Carry the welding wire spool on the robot's turning turret. Datum: the turning axis at deck level, x forward, y left, z up.

The deck has M8 threads at x −60, −20 and 20, all on y 147. The spool holder bolts on with its back in the plane y 240 and its axis at x −10, z 264, by three M8 on a 48 circle, one of them straight below the axis. Spool and holder weigh 17 kg full, centred at y 309.5. The turret swings at 259°/s.

The wire leaves the coil (160 to 254 across) to the rear, rising at 50°, in the plane y 309.5. Its conduit fitting seats at x −230, z 376. It is live, and sits in two insulating bushes with 16 mm necks, together just under 8 long. 600 a year.

Holder, deck and wire fitting lie in three different planes. One S235 plate with two bends joins them without welding. It is laser-cut, bent on the brake and powder coated.

Weight and swing both tip the spool outward. At the deck screws that is 167 N × 0.162 m + 108 N × 0.264 m = 56 N m. The foot is 110 wide and 8 thick, with three 9 mm holes. Its net section, 83 × 8² / 6 = 885 mm³, sees 63 MPa, well under the steel's 235.

The foot turns inward, under the robot's side, where the threads are. At the upper rear a 44 wide tab turns the other way, out to the middle of the coil. It is square to the wire, whose line passes 96 from the spool's axis, between empty and full coil. Its 16.5 hole takes both bushes, and the 8 mm plate keeps their ends just apart. The inside bend radius is 12.

The model, in CadQuery:

```python
"""Spool bracket. The origin lies on the turning axis, 188 below the deck."""

import math
import cadquery as cq

CLEAR = {3: 3.4, 4: 4.5, 5: 5.5, 6: 6.6, 8: 9, 10: 11, 12: 13.5}

TURRET_DECK = 188
BRACKET_HOLES = [(x, 147) for x in (-60, -20, 20)]
SPOOL_AT, BRACKET_T, BRACKET_R, BRACKET_X = (-10, 240, 452), 8, 12, (-75, 35)
SPOOL_Z = 18
SPOOL_W = 103
SPINDLE_PCD = 48
TAB_AT, TAB_TILT, TAB_W, TAB_L, TAB_HOLE = (-217, 549), 40, 44, 78, 16.5
WIRE_Y = SPOOL_AT[1] + SPOOL_Z + SPOOL_W / 2
TAB_COS, TAB_SIN = math.cos(math.radians(TAB_TILT)), math.sin(math.radians(TAB_TILT))
TAB_ENDS = [(TAB_AT[0] + r * TAB_COS, TAB_AT[1] + r * TAB_SIN) for r in (-TAB_W / 2, TAB_W / 2)]
BRACKET_LOW = TURRET_DECK + BRACKET_R + BRACKET_T
FOOT_L = 87


def flange(plane, length, width):
    """A bend and the flat beyond it; x points along the flat, y out of the sheet's edge."""
    inner, outer, k = BRACKET_R, BRACKET_R + BRACKET_T, math.sqrt(0.5)
    return (
        cq.Workplane(plane)
        .moveTo(0, 0)
        .threePointArc((inner - inner * k, inner * k), (inner, inner))
        .lineTo(inner + length, inner)
        .lineTo(inner + length, outer)
        .lineTo(inner, outer)
        .threePointArc((inner - outer * k, outer * k), (inner - outer, 0))
        .close()
        .extrude(width)
    )


# upright sheet
corners = [
    (BRACKET_X[0], BRACKET_LOW),
    (BRACKET_X[1], BRACKET_LOW),
    (BRACKET_X[1], 500, 45),
    (-120, 500, 60),
    TAB_ENDS[1],
    TAB_ENDS[0],
    (-150, 440, 60),
    (BRACKET_X[0], 410, 50),
]
sheet = (
    cq.Workplane("XZ", origin=(0, SPOOL_AT[1], 0))
    .polyline([c[:2] for c in corners])
    .close()
    .extrude(BRACKET_T)
)
for x, z, radius in [c for c in corners if len(c) > 2]:
    middle = (x, SPOOL_AT[1] - BRACKET_T / 2, z)
    sheet = sheet.edges("|Y").edges(cq.selectors.NearestToPointSelector(middle)).fillet(radius)

spindle_holes = (
    cq.Workplane("XZ", origin=SPOOL_AT)
    .polarArray(SPINDLE_PCD / 2, -90, 360, 3)
    .circle(CLEAR[8] / 2)
    .extrude(BRACKET_T)
)
sheet = sheet.cut(spindle_holes)

# foot on the deck
foot_plane = cq.Plane(
    origin=(BRACKET_X[0], SPOOL_AT[1] - BRACKET_T, BRACKET_LOW),
    xDir=(0, -1, 0),
    normal=(1, 0, 0),
)
foot_holes = (
    cq.Workplane("XY", origin=(0, 0, TURRET_DECK))
    .pushPoints(BRACKET_HOLES)
    .circle(CLEAR[8] / 2)
    .extrude(BRACKET_T)
)
foot = (
    flange(foot_plane, FOOT_L, BRACKET_X[1] - BRACKET_X[0])
    .faces("<Y")
    .edges("|Z")
    .fillet(8)
    .cut(foot_holes)
)

# tilted tab for the wire
tab_plane = cq.Plane(
    origin=(TAB_ENDS[0][0], SPOOL_AT[1], TAB_ENDS[0][1]),
    xDir=(0, 1, 0),
    normal=(TAB_COS, 0, TAB_SIN),
)
wire_plane = cq.Plane(
    origin=(TAB_AT[0], WIRE_Y, TAB_AT[1]),
    xDir=(0, 1, 0),
    normal=(-TAB_SIN, 0, TAB_COS),
)
wire_hole = cq.Workplane(wire_plane).circle(TAB_HOLE / 2).extrude(2 * (BRACKET_R + BRACKET_T))
tab = (
    flange(tab_plane, TAB_L, TAB_W)
    .faces(">Y")
    .edges()
    .filter(lambda e: e.Length() < BRACKET_T + 1)
    .fillet(15)
    .cut(wire_hole)
)

result = sheet.union(foot).union(tab)
```
